At the lower end of a walking aid's leg link, a plate strapped to the thigh must swivel on a tube. This part joins them. Datum: swivel centre on the tube's axis; x toward the tube's end, z away from the thigh.

- Tube: aluminium, 10 outside, 2.4 wall, ends at x = 10. It has a 2.4 mm hole at x = 0 in the wall facing the thigh.
- A 5 mm rod slides inside the tube and must be stopped at x = 13.
- Strap plate: upper face at z = −9, 2.7 thick in the middle, with a 6.8 mm hole. Four lugs, 4 across and 2.5 high, stand on a 10 mm radius, 53.4° to each side of the tube's line. They must limit the swivel to 20° each way.
- A 9 × 0.8 mm washer and a 2.9 × 9.5 mm tapping screw keep the plate on.
- Loads: 11 N through the plate, 100 N along the tube.
- Sweat and rain; 20,000 a year.

Nylon is tough enough for a press fit and a tapping screw, and one moulding can do all three jobs: cap, pivot and stop.

The cap is 13.6 mm across. Its socket is drilled to 9.8 mm after moulding, because the 0.2 mm press on the tube needs a truer bore than a tapered core leaves. Past the tube's end the moulded bore runs on to x = 13, where a 2 mm floor stops the rod.

Under the cap a keel, 7 mm wide, comes down to the plate. Between keel and lug centre there are 3.5 + 2 = 5.5 mm, which on a 10 mm radius is 33.4°. The lugs at 53.4° therefore meet it after 20°.

The stud is 6.4 mm across and 3.0 mm long, so the plate turns with 0.4 mm of play and isn't clamped by the washer. At 100 N its shear is 100 / 27.6 = 3.6 MPa. The screw's point ends 1.7 mm deep in the tube's wall: it pins the tube and stays clear of the rod.

The model, in CadQuery:

```python
"""Tube shoe. Pressed on the tube, which runs along x. The strap plate swivels on its stud, about z; the screw's point pins the tube."""

import cadquery as cq

DRAFT = 0.5  # degrees; the socket's core tapers by 1.2 times this
LEAD_IN = 0.3  # chamfer at the mouth of a seat
BOSS_PILOT = 2.4
TUBE_OD = 10
TUBE_TO = 201
SHOE_D, SHOE_L, SWIVEL_X = 13.6, 25, 191
SHOE_BORE, SHOE_SEAT, SHOE_CORE, SHOE_END = 9.8, 20, 9.4, 2  # drilled out for the tube's press fit; its floor stops the rod
KEEL_W = 7
KEEL_Z = -9
STUD_D = 6.4
CUFF_DECK = 2.7
SHOE_FROM = TUBE_TO - SHOE_SEAT - SWIVEL_X
SHOE_TO = SHOE_FROM + SHOE_L
STUD_Z = KEEL_Z - CUFF_DECK - 0.3


def shoe_socket():
    return (
        cq.Workplane("YZ", origin=(SHOE_FROM, 0, 0))
        .circle(SHOE_CORE / 2)
        .extrude(SHOE_L - SHOE_END, taper=1.2 * DRAFT)
    )


def shoe_moulding():
    body = (
        cq.Workplane("XY")
        .polyline([
            (SHOE_FROM, 0),
            (SHOE_TO, 0),
            (SHOE_TO - 0.1, SHOE_D / 2 - 1.5),
            (SHOE_TO - 1.5, SHOE_D / 2),
            (SHOE_FROM + 0.5, SHOE_D / 2),
            (SHOE_FROM, SHOE_D / 2 - 0.5),
        ])
        .close()
        .revolve(360, (0, 0, 0), (1, 0, 0))
    )
    keel = (
        cq.Workplane("XY", origin=(0, 0, KEEL_Z))
        .placeSketch(cq.Sketch().rect(-2 * SHOE_FROM - 1.6, KEEL_W).vertices().fillet(1))
        .extrude(-KEEL_Z - 2, taper=-1)
    )
    stud = cq.Workplane("XY", origin=(0, 0, KEEL_Z)).circle(STUD_D / 2).extrude(STUD_Z - KEEL_Z)
    pilot = cq.Solid.makeCone(
        BOSS_PILOT / 2, BOSS_PILOT / 2 - 0.1, -STUD_Z - TUBE_OD / 2 + 1, pnt=cq.Vector(0, 0, STUD_Z)
    )
    return body.union(keel).union(stud).cut(cq.Workplane(obj=pilot)).cut(shoe_socket())


shoe = (
    shoe_moulding()
    .faces("<X")
    .workplane(origin=(SHOE_FROM, 0, 0))
    .cskHole(SHOE_BORE, SHOE_BORE + 2 * LEAD_IN, 90, depth=SHOE_SEAT)
)

result = shoe
```
